This gear takes the first reduction in each of the four drives of a robot vacuum cleaner and hands it on to the second, so 400,000 are used every year. Heights count from the motor's mounting face: on one side, 16 mm away, an acetal pinion of 12 teeth, module 0.5, 20° and shift +0.3 lies between 1.8 and 5.2 mm, and on the other, also 16 mm away, an acetal gear of 52 teeth, module 0.5 and shift −0.3 lies between 5.5 and 8.5 mm. It turns at up to 1500 rpm on a fixed 2 mm steel pin, which stands in a boss 4.2 mm across that reaches up to 4.0 mm from a case floor at 1.5 mm, while a second boss limits it at 9.2 mm; it carries about 10 mN m in steady running and 35 mN m in a jam.

Both neighbours are acetal, so I use PA6: unlike plastics wear less on each other, and nylon is tough in a jam. The two centre distances call for 52 teeth on the input side and 12 on the output side, moulded as one piece so that no joint carries the torque.

The large gear is 3 mm wide, and the small one is 4 mm long, which spans the next gear with 0.5 mm to spare at each end. Its +0.3 shift avoids undercut. In a jam it sees 35 / 3 = 11.7 N, or about 26 MPa at the tooth root.

The pin's boss reaches higher than the gear's back. I therefore sink a 4.6 mm recess 2.1 mm into the back, so the gear drops over the boss and runs on its end, with 0.3 mm of end play in all. The bore has 0.12 mm of clearance on the pin. A ring-shaped recess thins the web to 2 mm, which evens out shrinkage and helps the teeth run true.

The part in CadQuery (millimetres):

```python
"""First gear. z runs along its axis from its back face, which lies 2 mm from the motor's mounting face."""

import math
import cadquery as cq

PRESSURE_ANGLE, SHIFT, BACKLASH = 20, 0.3, 0.08
FINE = 0.5
PINION = 12
CLUSTER = 52
FIRST_Z = 2.0
FACE = 3
FIRST_L = 7
PIN_D = 2
PIN_BOSS = 4.2
FIRST_SEAT = 4  # the first pin's boss reaches into its gear


def polar(r, degrees):
    return r * math.cos(math.radians(degrees)), r * math.sin(math.radians(degrees))


def teeth(module, count, z=0):
    """Involute teeth with one on +x. Pinions are shifted out and their wheels in."""
    shift, angle = SHIFT if count == PINION else -SHIFT, math.radians(PRESSURE_ANGLE)
    pitch = module * count / 2
    base, tip, root = pitch * math.cos(angle), pitch + module * (0.9 + shift), pitch - module * (1.25 - shift)
    involute = lambda a: math.tan(a) - a
    half = lambda r: math.degrees((math.pi / 2 + 2 * shift * math.tan(angle) - BACKLASH) / count + involute(angle) - involute(math.acos(min(base / r, 1))))
    start, step = max(base, root), 360 / count
    middle = (2 * start + tip) / 3

    outline = cq.Workplane("XY", origin=(0, 0, z)).moveTo(*polar(root, -half(root)))
    for at in (k * step for k in range(count)):
        if base > root:
            outline = outline.lineTo(*polar(base, at - half(base)))
        outline = (
            outline.threePointArc(polar(middle, at - half(middle)), polar(tip, at - half(tip)))
            .threePointArc(polar(tip, at), polar(tip, at + half(tip)))
            .threePointArc(polar(middle, at + half(middle)), polar(start, at + half(start)))
        )
        if base > root:
            outline = outline.lineTo(*polar(root, at + half(root)))
        outline = outline.threePointArc(polar(root, at + step / 2), polar(root, at + step - half(root)))
    return outline.close()


def cluster(module, length, hollow):
    wheel = teeth(FINE, CLUSTER).extrude(FACE)
    pinion = teeth(module, PINION, FACE).extrude(length - FACE)
    groove = cq.Workplane("XY", origin=(0, 0, FACE - 1)).circle(10.6).circle(5).extrude(2)

    # Bore with a seat for the pin's boss and a 45 degree lead-in
    bore, seat, mouth = (PIN_D + 0.12) / 2, (PIN_BOSS + 0.4) / 2, (PIN_D + 0.7) / 2
    hole = (
        cq.Workplane("XZ")
        .polyline([
            (0, 0),
            (seat, 0),
            (seat, hollow),
            (mouth, hollow),
            (bore, hollow + mouth - bore),
            (bore, length),
            (0, length),
        ])
        .close()
        .revolve(360, (0, 0), (0, 1))
    )
    return wheel.union(pinion).cut(groove).cut(hole)


result = cluster(FINE, FIRST_L, FIRST_SEAT + 0.1 - FIRST_Z)
```
